Where a heavy robot arm reaches the end of its travel, iron lugs must meet something softer than iron. Four identical pads do this, two at the shoulder and two at the elbow, each on a flat seat with one M8 thread.

At the shoulder the lug strikes the pad's outer face, square to the seat, but covers only about half of it: from the edge nearer the shoulder's axis to just past the thread. At the elbow it comes in parallel to the seat, 4 mm above it and 42 mm wide, and an iron wall 22 mm high backs the pad 30.2 mm behind the thread's axis. Across that direction, 31 mm are free on one side of the thread and 33 mm on the other. Driven on at full motor torque, a lug pushes with up to 64 kN; normal contact is slow and light. Oil and wash water reach the pads. 3,200 are needed a year.

One pad has to work in two directions, so I make a block that fits the tighter place. It is 56 mm wide between the elbow's limits, 60 mm long so that it meets the wall 0.2 mm behind it when struck, and 22 mm high like that wall. TPU is tough and springy, and at 3,200 a year it is injection-moulded.

A solid block would cool slowly and sink. Eight pockets cored from below leave ribs of roughly 5 to 7 mm and a closed 5 mm striking face. The screw sits in a 14 mm well on a 7 mm foot, whose hole takes a steel sleeve, so tightening doesn't squeeze the plastic. An M8 head then ends 7 mm below the face.

At 64 kN the ribs, some 2,150 mm² in section, see about 30 MPa even with the whole face struck. The shoulder's lug covers only half of it, which makes about 60 MPa, and it is more still from the side. The pad will flatten. At the shoulder it then gives more than the 7 mm above the screw's head, and the iron lands on the screw. It cushions slow contact; a hard hit is to be tested, and the pad, its screw and its sleeve replaced afterwards.

CAD program (CadQuery, mm):

```python
"""Damper. z = 0 lies on its seat."""

import cadquery as cq

DAMPER = (56, 60, 22)
DAMPER_FOOT = 7  # under the screw's head, round a steel sleeve


def oblong(du, dv, radius):
    return cq.Sketch().rect(du, dv).vertices().fillet(radius)


def slab(du, dv, radius, height, grow):
    """A loft from an oblong at z = 0 to the same oblong, grown, at the height."""
    top = oblong(du + 2 * grow, dv + 2 * grow, radius + grow)
    return (
        cq.Workplane("XY")
        .placeSketch(oblong(du, dv, radius), top.moved(cq.Location(cq.Vector(0, 0, height))))
        .loft(ruled=True)
    )


damper = slab(*DAMPER[:2], 6, DAMPER[2], -1).faces(">Z").edges().fillet(3)

bore = (
    cq.Workplane("XZ")
    .polyline([(0, -1), (5.05, -1), (5.2, DAMPER_FOOT), (7, DAMPER_FOOT), (7.3, DAMPER[2]), (0, DAMPER[2])])
    .close()
    .revolve(360, (0, 0), (0, 1))
)
damper = damper.cut(bore)

# cored from below
core = slab(10.5, 12.5, 2, DAMPER[2] - 5, -0.5).val()
cores = (
    cq.Workplane("XY")
    .pushPoints([(17 * i, 18 * j) for i in (-1, 0, 1) for j in (-1, 0, 1) if i or j])
    .eachpoint(lambda loc: core.moved(loc))
)
damper = damper.cut(cores)

result = damper
```
